The saddle joins a lifting neck to the comb that carries wafers, and lets the comb be levelled. Datum: the middle of the neck's front edge, at its top.

The neck's top is 12 mm wide and runs 27 mm back. It has two M4 threads on its centre line, 9 and 22 mm behind the datum and 7 mm deep. The comb stands on three levelling screws with 10 mm ball ends, 50 mm to each side and 30 mm ahead, and on the centre line 32 mm behind. The balls' centres are 11.6 mm up. An M4 screw through each holds the comb down. The comb's underside is 12 mm up.

With 3 kg of wafers and the comb jammed, the front balls press with 240 N each, and the rear one pulls up with 450 N.

Fully forward, a block stands 9 mm ahead of the datum. It has two bays, 24 mm wide, centred 50 mm to each side, ending 42 mm ahead. Below there are 3 mm free. Cleanroom; 60 a year.

The supports lie ahead of the neck, where a block leaves only two bays. So the saddle is a fork: a cross-piece on the neck, and two arms 18 wide, with 3 free on each side in their bays. The arms end 38 ahead, 4 short of the bays' ends.

I mill it from 6061, 10 thick. A groove 12.04 wide and 1 deep underneath sits on the neck and keeps the saddle square, with two counterbored M4 screws.

Each ball stands in a 90 degree cone, 9 across, so the comb is located without further pins. An M4 thread below each cone takes the screw that holds the ball down. The rear one needs it, as the load there pulls upward.

An arm's root carries 240 x 30 / (18 x 10² / 6) = 24 MPa. Stiffness matters more than strength, as any tilt grows toward the wafers.

CAD program (FreeCAD, mm):

```python
"""Saddle. Sits on the neck and reaches forward under the comb, with a cone for each levelling screw.

y runs to the rear and z up; the brief's datum lies at x = 0, y = 41, z = 1.
"""

import math
import FreeCAD as App
import Part
from FreeCAD import Vector

UP = Vector(0, 0, 1)
CLEAR = {2: 2.4, 3: 3.4, 4: 4.5, 5: 5.5}
COUNTERBORE = {2: 4.3, 3: 6.2, 4: 7.6}
NECK_W = 12
NECK_Y = (41, 77)
NECK_SCREW_Y = (50, 63)
SADDLE_ARM_W = 18
SADDLE_T = 10
SADDLE_SEAT = 1
JACK_X = 50
JACK_Y = (11, 73)
JACK_SEAT = 9
JACKS = ((-JACK_X, JACK_Y[0]), (JACK_X, JACK_Y[0]), (0, JACK_Y[1]))
SADDLE_SUNK = 4.2
BRIDGE_TAIL_X = 16


def level(spots, z):
    return [Vector(x, y, z) for x, y in spots]


def outline(corners):
    """A face from corners (x, y, radius)."""
    points = [Vector(x, y, 0) for x, y, radius in corners]
    arcs = []
    for i, (x, y, radius) in enumerate(corners):
        point = points[i]
        back = (points[i - 1] - point).normalize()
        ahead = (points[(i + 1) % len(points)] - point).normalize()
        half = back.getAngle(ahead) / 2
        reach = radius / math.tan(half)
        middle = point + (back + ahead).normalize() * (radius / math.sin(half) - radius)
        arcs.append((point + back * reach, middle, point + ahead * reach))
    edges = []
    for i, (start, middle, end) in enumerate(arcs):
        edges.append(Part.Arc(start, middle, end).toShape())
        edges.append(Part.LineSegment(end, arcs[(i + 1) % len(arcs)][0]).toShape())
    return Part.Face(Part.Wire(edges))


def symmetric(corners):
    """A face from the corners of its right half, front to rear."""
    return outline([*corners, *[(-x, *rest) for x, *rest in reversed(corners)]])


def drill(shape, spots, d, depth, lead_in=0):
    for spot in spots:
        shape = shape.cut(Part.makeCylinder(d / 2, depth, spot - UP * depth))
        if lead_in:
            shape = shape.cut(Part.makeCone(d / 2, d / 2 + lead_in, lead_in, spot - UP * lead_in))
    return shape


def counterbore(shape, spots, d, sunk, depth):
    shape = drill(shape, spots, CLEAR[d], depth)
    return drill(shape, spots, COUNTERBORE[d], sunk)


inner, outer, tip = JACK_X - SADDLE_ARM_W / 2, JACK_X + SADDLE_ARM_W / 2, JACK_Y[0] - 8
part = symmetric([
    (inner, NECK_Y[0], 8.5),
    (inner, tip, 6),
    (outer, tip, 6),
    (outer, NECK_Y[0] + 17, 4),
    (BRIDGE_TAIL_X, NECK_Y[1] + 4, 4),
]).extrude(UP * SADDLE_T)
part = part.cut(Part.makeBox(NECK_W + 0.04, 2 * NECK_Y[1], SADDLE_SEAT, Vector(-NECK_W / 2 - 0.02, 0, 0)))
part = counterbore(part, level([(0, y) for y in NECK_SCREW_Y], SADDLE_T), 4, SADDLE_SUNK, SADDLE_T)
part = drill(part, level(JACKS, SADDLE_T), 4, SADDLE_T, lead_in=(JACK_SEAT - 4) / 2)

result = part.removeSplitter()
Part.show(result)
```
